- Middle length of a small servo's case. It holds the motor and carries off its heat: 1.2 W steady, 22 W for a second or so.
- Datum: centre of the lower end, z up, x toward the lead.
- Covers meet it at z = 0 and 21.7, flush, 39.8 x 20 mm with 1.5 mm corners.
- Motor: 17 mm across, axis at x = -9.3, from z = 2.7 to 19.7.
- A gear deck plugs in from above and seats at z = 19.7; the circuit board seats upward at z = 2.0. Both fit an eight-sided opening of 37.5 x 17.7 mm, corners cut by 4.9.
- Deck screws: M1.6, at (-0.75, ±5.56) and (13.5, ±5.2), reaching 3 mm below the deck.
- Four 2 mm case screws pass through at (±17.9, ±8).
- A 0.7 mm sealing cord lies at each end, squeezed to 0.52.
- Lead bush in the end wall at x = 19.9: 5.4 wide, 3.9 high from z = 0.
- Wet, dusty tracks. 20,000 a year.

Heat decides the material: aluminium 6063-T6 takes it from the can and spreads it over the whole outer wall. Nearly everything inside runs straight along z, so the piece is a sawn length of extrusion, with 1.25 mm walls and no draft.

Two cheeks in the section cradle the motor. They are extruded 0.2 mm a side too tight and milled to 17.2 mm, which leaves 0.1 mm round the can for paste. Four round ports are tapped 4 mm deep for the deck screws. Lower down they are milled away to make room; the cheeks and the remaining stubs carry the board.

Both ends are milled 2 mm deep to the eight-sided opening, which keeps the case screws outside the seal. The cord's rebate is 0.83 wide and 0.52 deep. That leaves a lip of only 0.32 mm along the outer wall, so the ends need careful handling. Black anodising finishes it.

CAD program (build123d, mm):

```python
"""Middle case. Below the threads the ports are milled away; the cheeks and the stubs of their necks carry the board"""

from math import copysign, cos, pi, radians, sin, tan
from typing import NamedTuple
from build123d import *

BASE = (Align.CENTER, Align.CENTER, Align.MIN)
HANGING = (Align.CENTER, Align.CENTER, Align.MAX)
CASE_L, CASE_W, CASE_R = 39.8, 20.0, 1.5  # tilted lead first, it passes the standard servo bay of 41 x 20.5
MIDDLE_H = 21.7
SEAM_CHAMFER = 0.1
OUTPUT_X = 9.4
SCREW_INSET = 2.0
SCREW_SPOTS = [(sx * (CASE_L / 2 - SCREW_INSET), sy * (CASE_W / 2 - SCREW_INSET)) for sx in (-1, 1) for sy in (-1, 1)]
SCREW_CLEAR_D = 2.2
MOUTH_WALL, MOUTH_CORNER, MOUTH_R, MOUTH_DEPTH = 1.15, 4.9, 2.0, 2.0
REBATE_W = 0.83
REBATE_DEPTH = 0.52


class Teeth(NamedTuple):
    """Involute teeth; thinning is this gear's share of the backlash."""
    module: float
    count: int
    shift: float
    thinning: float = 0.02

    @property
    def tip_d(self):
        return self.module * (self.count + 2 + 2 * self.shift)

    @property
    def root_d(self):
        return self.module * (self.count - 2.5 + 2 * self.shift)


def centres(a, b):
    return a.module * (a.count + b.count) / 2


MOTOR_SHIFT = 0.35
SHIFT = 0.4
CLOSE = 0.01
WIDE = 0.06
MOTOR_PINION, FIRST_WHEEL = Teeth(0.3, 10, MOTOR_SHIFT), Teeth(0.3, 44, -MOTOR_SHIFT, WIDE)
THIRD_PINION, OUTPUT_WHEEL = Teeth(0.4, 12, SHIFT, CLOSE), Teeth(0.4, 41, -SHIFT, CLOSE)
CENTRE_X = OUTPUT_X - centres(THIRD_PINION, OUTPUT_WHEEL)
MOTOR_X = CENTRE_X - centres(MOTOR_PINION, FIRST_WHEEL)
UNIT_SCREW_D = 1.6
UNIT_SCREW_PITCH = 0.35
MIDDLE_WALL, CRADLE_D, CRADLE_STOCK, CHEEK_T, CRADLE_OPEN_W, SECTION_R = 1.25, 17.2, 0.2, 1.2, 11.0, 0.5
PORT_D, CHEEK_PORT_R, CHEEK_PORT_ANGLE, END_PORT_X, END_PORT_Y = 3.0, 10.2, 33, 13.5, 5.2
PORT_L, PORT_TAP_DEPTH, PORT_DRILL_DEPTH, PORT_CUT_D, PORT_CUT_SHIFT = 7.0, 4.0, 5.0, 4.8, 0.6
NOTCH_W = 5.4
NOTCH_H = 3.9


def level(z):
    return Plane.XY.offset(z)


def mouth(inset=0.0):
    """The eight-sided opening that passes inside the four case screws."""
    a, b = CASE_L / 2 - MOUTH_WALL - inset, CASE_W / 2 - MOUTH_WALL - inset
    with BuildSketch() as sketch:
        Rectangle(2 * a, 2 * b)
        chamfer(sketch.vertices(), MOUTH_CORNER - 2 * inset * tan(pi / 8) / 2**0.5)
        fillet(sketch.vertices(), MOUTH_R - inset)
    return sketch.sketch


def polar(r, angle):
    return r * cos(angle), r * sin(angle)


CHEEK_PORTS = [(MOTOR_X + x, y) for x, y in (polar(CHEEK_PORT_R, radians(way * CHEEK_PORT_ANGLE)) for way in (-1, 1))]
END_PORTS = [(END_PORT_X, way * END_PORT_Y) for way in (-1, 1)]
DECK_SCREWS = CHEEK_PORTS + END_PORTS
PORT_CUTS = [(x, y - copysign(PORT_CUT_SHIFT, y)) for x, y in DECK_SCREWS]


def kinks(builder):
    """The vertices at which a sketch's outline isn't smooth."""
    edges = builder.wire().order_edges()
    spots = [a @ 1 for a, b in zip(edges, [*edges[1:], edges[0]]) if (a % 1).dot(b % 0) < 0.99]
    return builder.vertices().filter_by(lambda v: any((v.center() - spot).length < 0.01 for spot in spots))


def middle_section():
    """The extruded section: two cheeks cradle the motor, and four round ports take the deck's screws."""
    inside = mouth(MIDDLE_WALL - MOUTH_WALL)
    with BuildSketch() as cheeks:
        with Locations((MOTOR_X, 0)):
            Circle(CRADLE_D / 2 + CHEEK_T)
            Rectangle(CASE_L, CASE_W, align=(Align.MAX, Align.CENTER))
        split(bisect_by=Plane.XZ.offset(-CRADLE_OPEN_W / 2), keep=Keep.BOTTOM)
        with Locations(CHEEK_PORTS[1], END_PORTS[1]):
            Circle(PORT_D / 2)
        with Locations(Location((*CHEEK_PORTS[1], 0), CHEEK_PORT_ANGLE)):
            Rectangle(PORT_D, PORT_D, align=(Align.MAX, Align.CENTER))
        with Locations(Location((*END_PORTS[1], 0), 45)):
            Rectangle(2 * PORT_D, MIDDLE_WALL, align=(Align.MIN, Align.CENTER))
        with Locations((MOTOR_X, 0)):
            Circle(CRADLE_D / 2 - CRADLE_STOCK, mode=Mode.SUBTRACT)
        mirror(about=Plane.XZ)
    with BuildSketch() as room:
        add(inside)
        add(cheeks.sketch, mode=Mode.SUBTRACT)
        fillet(kinks(room), SECTION_R)
    with BuildSketch() as section:
        RectangleRounded(CASE_L, CASE_W, CASE_R)
        add(room.sketch, mode=Mode.SUBTRACT)
    return section.sketch


section, opening, rebate = middle_section(), mouth(), mouth(-REBATE_W)
with BuildPart() as part:
    extrude(section, amount=MIDDLE_H)
    ends = part.faces().filter_by(Plane.XY)
    chamfer([e for f in ends for e in f.outer_wire().edges()], SEAM_CHAMFER)
    for z, way in ((0, 1), (MIDDLE_H, -1)):
        for outline, depth in ((opening, MOUTH_DEPTH), (rebate, REBATE_DEPTH)):
            with BuildSketch(level(z)):
                add(outline)
            extrude(amount=way * depth, mode=Mode.SUBTRACT)
    with Locations(SCREW_SPOTS):
        Cylinder(SCREW_CLEAR_D / 2, MIDDLE_H, align=BASE, mode=Mode.SUBTRACT)
    with Locations(level(MIDDLE_H - MOUTH_DEPTH)), Locations(DECK_SCREWS):
        Cylinder(UNIT_SCREW_D / 2, PORT_TAP_DEPTH, align=HANGING, mode=Mode.SUBTRACT)
        Cylinder((UNIT_SCREW_D - UNIT_SCREW_PITCH) / 2, PORT_DRILL_DEPTH, align=HANGING, mode=Mode.SUBTRACT)
    with Locations(PORT_CUTS):
        Cylinder(PORT_CUT_D / 2, MIDDLE_H - MOUTH_DEPTH - PORT_L, align=BASE, mode=Mode.SUBTRACT)
    with Locations((MOTOR_X, 0)):
        Cylinder(CRADLE_D / 2, MIDDLE_H, align=BASE, mode=Mode.SUBTRACT)
    with Locations((CASE_L / 2, 0)):
        Box(4 * MIDDLE_WALL, NOTCH_W, NOTCH_H, align=BASE, mode=Mode.SUBTRACT)

result = part.part
```
